At the foot of each printer tower a toothed belt turns round a bearing on an 8 mm bolt. The bolt is clamped at one end in a plate on the tower. The part wanted here supports its free end.

Take the lower deck's upper face and the tower's centreline as datum.

- The bolt's axis is level, on the centreline, 70 mm up.
- A pine block, 90 mm long and 35 mm high, stands on the deck. The part goes against its inner face, and the bolt's end reaches 11 mm past that face.
- Two 8 mm guide rods stand in the block, 24 mm each side and 18 mm behind the face. Their bores must not be hit.
- Both strands of the belt pull the bolt upward, with up to 45 N each, and half of the sum comes here.
- Three per printer, 60 a year, indoors.

About 45 N upward at the end of a bolt is a light load, so a plywood plate does it: a strip sawn to 56 mm wide and 12 mm thick, cut to 86 mm and drilled in a jig. The 12 mm thickness covers the 11 mm of bolt that sticks out past the block.

The plate stands on the deck, so the deck sets its height and the jig only has to hold 70 mm to the bolt hole. That hole is 8.2 mm, for a bolt that is already clamped at its other end. Above it remain 12 mm of wood, and the pull shears that at under 0.2 MPa.

Two countersunk wood screws fix it to the block, 17 mm up and 12 mm each side of the centreline. There they run between the two rod bores, with 6 mm from screw to bore.

CAD program (OpenSCAD, mm):

```openscad
// Idler front.

$fn = 96;

LOWER_DECK_Z = 198;
IDLER_Z = 268;
IDLER_TOP = 284;
FRONT_PLATE_W = 56;
FRONT_PLATE_T = 12;
FRONT_SCREW_X = 12;
FRONT_SCREW_Z = 215;
SIDES = [-1, 1];
eps = 0.01;

// A drilled hole along +y.
module hole(d, depth) {
    rotate([-90, 0, 0])
        translate([0, 0, -eps])
            cylinder(d = d, h = depth + eps);
}

// Clearance and countersink for a 4 mm wood screw.
module screw_hole(depth, countersink = 8) {
    hole(4.2, depth + 1);
    rotate([-90, 0, 0])
        translate([0, 0, -eps])
            cylinder(r1 = countersink / 2 + eps, r2 = 0, h = countersink / 2 + eps);
}

module front_plate_holes() {
    translate([0, -FRONT_PLATE_T, IDLER_Z - LOWER_DECK_Z])
        hole(8.2, FRONT_PLATE_T + 1);
    for (s = SIDES)
        translate([s * FRONT_SCREW_X, -FRONT_PLATE_T, FRONT_SCREW_Z - LOWER_DECK_Z])
            screw_hole(FRONT_PLATE_T);
}

difference() {
    translate([-FRONT_PLATE_W / 2, -FRONT_PLATE_T, 0])
        cube([FRONT_PLATE_W, FRONT_PLATE_T, IDLER_TOP - LOWER_DECK_Z]);
    front_plate_holes();
}
```
